A 25 kg battery, 280 × 270 mm at its base, stands in a folded steel tray on a tracked carrier and is strapped down from above, through a foam pad 6 mm thick that the strap squeezes to 4 mm. Strips of the same foam, squeezed alike, fill the room between the case and the tray's walls, from the battery's underside up. Something is needed between its plastic case and the tray's painted floor, so that it doesn't slide, rattle or chafe over rough ground. The tray is 288 × 278 mm inside, and its floor bends up into the walls with an inner radius of 3 mm. Its corners are open, so rain and washing water run through. The strap's height allows 5 mm under the battery. One goes into each of 300 carriers a year.

Rubber grips both the case and the paint, and EPDM stands water, weather and ageing well. The battery's weight over its whole base is only 245 N / 0.0756 m² = 3.2 kPa, so a solid sheet hardly gives under it. The mat therefore takes next to nothing from the 2 mm of squeeze in the strap's pad, which keeps the strap tight; a soft foam under the battery would not promise that.

I make the mat 5 mm thick, to fill the height that the strap allows. Its outline is 280 × 270 mm, the same as the battery's base, so the case is carried right to its edges. That leaves 4 mm to each wall, and the mat lies flat on the floor without riding up on the 3 mm bends. The corners are rounded to 5 mm.

A flat outline like this is stamped from sheet with a steel-rule die. The die is cheap enough for 300 a year and gives every mat the same clean edge.

The part in build123d (millimetres):

```python
"""Battery mat."""

from build123d import *

BATTERY = (280, 270, 215)
TRAY_T = 3
LINER_ROOM = 4
TRAY_W, TRAY_L = (size + 2 * (LINER_ROOM + TRAY_T) for size in BATTERY[:2])
MAT, MAT_T = ((TRAY_W - 14, TRAY_L - 14), 5), 5  # size and corner radius, thickness
size = MAT[0]
thickness = MAT_T
corner = MAT[1]
holes = ()
hole_d = 0

with BuildPart() as flat:
    with BuildSketch():
        RectangleRounded(*size, corner)
        if holes:
            with Locations(*holes):
                Circle(hole_d / 2, mode=Mode.SUBTRACT)
    extrude(amount=thickness)

result = flat.part
```
